- The roof of an outdoor, ventilated transformer cabinet. It keeps rain out, and is lifted off by hand when the unit is to be slung from a crane.
- Datum: the cabinet's middle; z from the pad.
- It rests on the side walls' top edges at z 880.5. Their outer faces are at x ±287, with M6 nuts fixed behind them at y ±140, z 855.
- At front and rear it must overlap the upright flanges of two rain hoods. These have their outer faces at y ±214.5, reach x ±289 and end at z 863; the hoods start to slope outward at z 828.
- The whole cabinet may be at most 650 mm wide, 600 deep and 1,000 high.
- A flat area for a 135 x 128 mm warning label is needed on top.
- 2,000 a year. Small tools can be paid for, cabinet-sized dies cannot.

Rain must find no hole from above, so the cover is a shallow pan with a plain top and its screws in the side lips. It measures 584 x 436 mm with lips 45 mm deep. At front and rear the lips hang 26 mm below the top of the hoods' flanges, and end 9 mm above the start of the slopes that catch the runoff.

The lips must also pass the ends of the hood flanges at x ±289, so they stand 3.5 mm off the side walls. Drawing a screw up across that gap would bend the lip. I therefore press a dimple 3.33 mm deep round each of the four screw holes; it bears on the wall, with 0.15 mm left for the paint.

At the corners the front and rear lips lap the ends of the side lips with a 0.3 mm gap. Above them, where the folds meet, a notch about 3 mm square stays open in the top. It lies outside the side walls and the hoods' flanges, so rain that enters there drips down outside the cabinet, and no welding is needed.

The material is 1.52 mm DC01. The turret punch cuts the blank and forms the dimples with a small tool; the press brake folds it, and powder coating follows.

The model, in CadQuery:

```python
"""Top cover. Drawn open side up, as it is folded; the front and rear lips lap the ends of the side lips.

z = 0 is the outer face of the top, which lies 882 above the pad once the cover is turned over and fitted.
"""

import cadquery as cq

SHEET, SHEET_R = 1.52, 1.6  # enclosure steel and its inside bend radius
FOLD = SHEET + SHEET_R
CASE_HOLE = 8  # under the heads of the case screws; it takes up the tolerance of the bends
HEIGHT = 882
COVER_W, COVER_D, COVER_LIP = 584, 436, 45
CORNER_GAP = 0.3  # between the lips of the cover
CASE_W = 574
COVER_SCREW_Y, COVER_SCREW_Z, DIMPLE_D = 140, 855, 18
COATS = 0.15  # room for the powder on two faces that meet
DIMPLE_H = (COVER_W - CASE_W) / 2 - SHEET - COATS


def pan(plane, width, rim):
    """Section of a sheet pan, open upward."""
    return (
        cq.Workplane(plane)
        .moveTo(-width / 2, rim)
        .lineTo(-width / 2, FOLD)
        .tangentArcPoint((FOLD, -FOLD))
        .lineTo(width / 2 - FOLD, 0)
        .tangentArcPoint((FOLD, FOLD))
        .lineTo(width / 2, rim)
        .lineTo(width / 2 - SHEET, rim)
        .lineTo(width / 2 - SHEET, FOLD)
        .tangentArcPoint((-SHEET_R, -SHEET_R))
        .lineTo(-width / 2 + FOLD, SHEET)
        .tangentArcPoint((-SHEET_R, SHEET_R))
        .lineTo(-width / 2 + SHEET, rim)
        .close()
    )


cover = pan("XZ", COVER_W, COVER_LIP).extrude(COVER_D / 2 - FOLD, both=True)
cover = cover.union(pan("YZ", COVER_D, COVER_LIP).extrude(COVER_W / 2 - FOLD, both=True))

lips = cq.Workplane("XY", origin=(0, 0, FOLD + CORNER_GAP))
lip_height = COVER_LIP - FOLD - CORNER_GAP
cover = cover.union(lips.rarray(1, COVER_D - SHEET, 1, 2).rect(COVER_W, SHEET).extrude(lip_height))
cover = cover.union(
    lips.rarray(COVER_W - SHEET, 1, 2, 1)
    .rect(SHEET, COVER_D - 2 * (SHEET + CORNER_GAP))
    .extrude(lip_height)
)

for s in (-1, 1):
    for t in (-1, 1):  # they bear on the sides
        point = cq.Vector(s * COVER_W / 2, t * COVER_SCREW_Y, HEIGHT - COVER_SCREW_Z)
        way = cq.Vector(-s, 0, 0)
        dimple = cq.Solid.makeCone(DIMPLE_D / 2 + DIMPLE_H, DIMPLE_D / 2, DIMPLE_H, point, way)
        hole = cq.Solid.makeCylinder(CASE_HOLE / 2, DIMPLE_H + SHEET, point, way)
        cover = (
            cover.union(cq.Workplane(obj=dimple.translate(way * SHEET)))
            .cut(cq.Workplane(obj=dimple))
            .cut(cq.Workplane(obj=hole))
        )

result = cover
```
